A colour detector must see the table and nothing else, though three bright lamps stand right beside it under one clear window. Design the part that shields it.

Datum: the sensor's front face, depths inward, everything on one axis.
- The table is 8.1 in front of the face.
- The window lies from 0.2 to 1.6 deep, with a 5.2 hole in its middle.
- The board's face is at 5.5. The detector stands 1.35 high on it; keep a 4.5 mm circle clear round it.
- The lamps are centred 4.7 from the axis.

The view on the table should be about 10 mm across, half the width of the tape that the robot follows. The part is dropped in before the board, which is held in place, with 0.15 of play, when the sensor is closed. It carries no load. Quantity: 200,000 a year.

Light could reach the detector from the side, straight from the lamps, or as glare inside the window. One opaque tube from the board right through the window can stop both, if it closes on the board, so I mould it in black ABS.

The front aperture sets the view. The detector's top is 4.15 deep and the aperture's edge 0.2 deep, so a 3.1 hole shows 3.1 x 12.25 / 3.95 = 9.6 mm of table.

The nose is 5.0 in diameter and fills the window's 5.2 hole. Behind the window the tube steps out to 6.2. That shoulder rests on the window at 1.6, and a ring of foam fills the room between the other end and the board, so the tube is trapped with no fixing of its own.

The foam is there because the board has 0.15 of play: under a tube that ran to 5.5 itself, a slit of up to 0.15 could open, and light from the lamps would get in. So the tube ends at 5.1 and carries a ring of soft black foam there, 7.2 outside, 5.2 inside and 0.8 thick, stuck on before the tube is dropped in. The room for the foam is 0.4 to 0.55, so it stays squeezed, by at least 0.25, wherever the board stands. It presses the board back to 5.65, where the detector sees 3.1 x 12.4 / 4.1 = 9.4 mm of table.

The tube widens to 7.2 at the foam, where the bore is 5.2 to clear the detector. The wall there is 1.0, and the outside stays 1.1 short of the lamps' centres. The bore narrows toward the front, so its core pulls out at the board end.

The model, in FreeCAD:

```python
"""Light tube. Opaque, from the board through the window: it is there so that the detector sees the table, and neither the lamps nor their glare in the window.
Z runs inward, and Z = 0 lies 19.9 behind the sensor's front face: depth = Z + 19.9."""

import FreeCAD as App
import Part
from FreeCAD import Vector

M = 8
PLAY = 0.1  # each face stands this far inside its module
WALL = 1.3
SIDE = 1.5 * M - PLAY
COLOUR = dict(half=SIDE, seam=-11.5, front=-19.9, board=-14.4, hooks=(-7, 7), outlet=0, recess=0)
SHADE_D = 7.2
SHADE_BORE = 5.2
SHADE_NOSE = 5
APERTURE = 3.1
FOAM_ROOM = 0.4  # a ring of soft black foam, 0.8 thick, is stuck on the tube's end and closes it on the board, which has 0.15 of play

face, seat, end = COLOUR["front"] + 0.2, COLOUR["front"] + WALL + 0.3, COLOUR["board"] - FOAM_ROOM
points = [(APERTURE / 2, face), (SHADE_NOSE / 2, face), (SHADE_NOSE / 2, seat), (SHADE_D / 2 - 0.5, seat), (SHADE_D / 2, end), (SHADE_BORE / 2, end),
          (SHADE_BORE / 2 - 0.4, seat + 1), (APERTURE / 2, seat + 0.4)]
profile = Part.Face(Part.makePolygon([Vector(x, 0, z) for x, z in points + points[:1]]))
part = profile.revolve(Vector(0, 0, 0), Vector(0, 0, 1), 360)

result = part
Part.show(result)
```
